This shaft carries the left rear wheel of a utility vehicle and drives it from the differential. Zero is the tyre's middle on the wheel's axis; inward is negative.

- The differential's side gear has a splined bore, module 1, 23 teeth, 20°, from −344 to −315.
- A lip seal for a 35 mm shaft sits from −80 to −73. The shaft goes in through it, spline first.
- A ball bearing, 30 mm bore, 16 wide, lies from −71 to −55.
- The wheel hub has a 30 mm bore from −55 to +10, with a keyway 8 wide and 3.3 deep. It must clamp the bearing's inner ring.
- A washer 40 mm across and 5 thick covers the hub's bore from +10 to +15. An M16 lock nut, 19.6 high, bears on it.

Peak torque is 350 N m either way. Cornering puts 6 kN up and 3.6 kN inward at the ground, at 232 mm radius. Twenty a year.

Torque settles the inner end. Behind the spline the hob needs a neck, and 20 mm is the largest whole size that clears its teeth. There 350 N m gives 350,000 / 1,571 = 223 MPa in shear, so I choose heat-treated 42CrMo4.

Bright bar of 35 mm stays as bought over the middle; only the ends are turned. The exception is the seal's track, from −82 to −71: scratches along a drawn bar would leak, so it is plunge-ground to Ra 0.2 to 0.8 µm, and to no less than 34.84 mm. A long cone from 20 to 35 mm eases the seal's lip over the shaft as it slides in.

At the wheel, the bar's own shoulder stops the bearing on a tight 30 mm seat, with a 1 mm radius in the corner. Just outside the bearing, cornering bends the shaft with 3,600 × 0.232 − 6,000 × 0.055 = 505 N m, or about 190 MPa. The hub's seat is slightly smaller, so the bearing slides over it freely.

A 56 mm key drives the hub. Its slot is 4 mm deep. An M16 thread at the end pulls hub, bearing and shoulder together.

CAD program (CadQuery, mm):

```python
"""Left half shaft."""

import math
import cadquery as cq

REAR_TRACK = 940
BACKPLATE_AT = -53
REAR_NUT_AT = 10
REAR_BEARING = (30, 62, 16)
SPIGOT = 2
CASE_X = 110
CASE_DEPTH = 70
CASE_ROOM = 45
BACKLASH = 0.12
HUB_KEY = 56
HUB_KEY_AT = -24
KEY = (8, 7)
KEY_SINK = 4
HALF_SHAFT_D = 35
DRIVE_SPLINE = (1, 23)
DRIVE_END = (18, 44)
CENTRE_DEPTH = 3.5  # of the centre hole in the threaded end
TIGHT = 0.012
REAR_BEARING_AT = BACKPLATE_AT - SPIGOT - REAR_BEARING[2]


def polar(radius, degrees):
    return radius * math.cos(math.radians(degrees)), radius * math.sin(math.radians(degrees))


def toothed(plane, module, teeth):
    """Draws a spline's section: 20 degree involute teeth, the first on +x."""
    pitch = module * teeth / 2
    base, root, tip = pitch * math.cos(math.radians(20)), pitch - 1.25 * module, pitch + module
    foot = max(base, root)
    middle = (2 * foot + tip) / 3

    def roll(r):
        return math.degrees(math.sqrt(max(r * r - base * base, 0)) / base - math.acos(min(base / r, 1)))

    def at(r, side, tooth):
        half = 90 / teeth - math.degrees(BACKLASH / 2 / pitch) + roll(pitch) - roll(max(r, base))
        return polar(r, 360 * tooth / teeth + side * half)

    section = plane.moveTo(*at(root, -1, 0))
    for k in range(teeth):
        if k > 0:
            section = section.lineTo(*at(root, -1, k))
        if foot > root:
            section = section.lineTo(*at(foot, -1, k))
        section = (
            section.threePointArc(at(middle, -1, k), at(tip, -1, k))
            .lineTo(*at(tip, 1, k))
            .threePointArc(at(middle, 1, k), at(foot, 1, k))
        )
        if foot > root:
            section = section.lineTo(*at(root, 1, k))
    return section.close()


REAR_HUB_AT = BACKPLATE_AT - SPIGOT


def tip_diameter(module, teeth):
    return module * (teeth + 2)


def neck_diameter(module, teeth):
    """Behind a spline, where the hob runs out."""
    return math.floor(module * (teeth - 2.5))


def axle_length(side):
    """From the middle of the differential to the middle of the tyre."""
    return REAR_TRACK / 2 - side * CASE_X


def half_shaft(side, lead_in=1):
    """A long cone leads it through the seal."""
    start = -axle_length(side)
    tip, neck = tip_diameter(*DRIVE_SPLINE) / 2, neck_diameter(*DRIVE_SPLINE) / 2
    seat, tight = (REAR_BEARING[0] - 0.02) / 2, (REAR_BEARING[0] + TIGHT) / 2
    end = REAR_NUT_AT + 25
    radius = 1
    bend = radius * (1 - math.sqrt(0.5))
    return (
        cq.Workplane("XZ")
        .moveTo(0, start + DRIVE_END[0])
        .lineTo(tip - lead_in, start + DRIVE_END[0])
        .lineTo(tip, start + DRIVE_END[0] + lead_in)
        .lineTo(tip, start + DRIVE_END[1])
        .lineTo(neck, start + DRIVE_END[1])
        .lineTo(neck, start + CASE_ROOM + 13)
        .lineTo(HALF_SHAFT_D / 2, start + CASE_DEPTH + 16)
        .lineTo(HALF_SHAFT_D / 2, REAR_BEARING_AT)
        .lineTo(tight + radius, REAR_BEARING_AT)
        .threePointArc((tight + bend, REAR_BEARING_AT + bend), (tight, REAR_BEARING_AT + radius))
        .lineTo(tight, REAR_HUB_AT)
        .lineTo(seat, REAR_HUB_AT + 2)
        .lineTo(seat, REAR_NUT_AT - 4)
        .lineTo(13 / 2, REAR_NUT_AT - 4)
        .lineTo(13 / 2, REAR_NUT_AT)
        .lineTo(16 / 2, REAR_NUT_AT)
        .lineTo(16 / 2, end - lead_in)
        .lineTo(16 / 2 - lead_in, end)
        .lineTo(0, end)
        .close()
        .revolve(360, (0, 0), (0, 1))
    )


def centre_hole(z):
    """The 60 degree seat for the tailstock in the end of a shaft."""
    return (
        cq.Workplane("XZ")
        .polyline([(0, z), (CENTRE_DEPTH * math.tan(math.radians(30)), z), (0, z - CENTRE_DEPTH)])
        .close()
        .revolve(360, (0, 0), (0, 1))
    )


side = 1

spline_start = cq.Workplane("XY", origin=(0, 0, DRIVE_END[0] - axle_length(side)))
gaps = toothed(
    spline_start.circle(tip_diameter(*DRIVE_SPLINE) / 2 + 2), *DRIVE_SPLINE
).extrude(DRIVE_END[1] - DRIVE_END[0])

key_slot = (
    cq.Workplane("YZ", origin=(REAR_BEARING[0] / 2 - KEY_SINK, 0, HUB_KEY_AT))
    .slot2D(HUB_KEY, KEY[0], 90)
    .extrude(KEY[1])
)

result = half_shaft(side).cut(centre_hole(REAR_NUT_AT + 25)).cut(gaps).cut(key_slot)
```
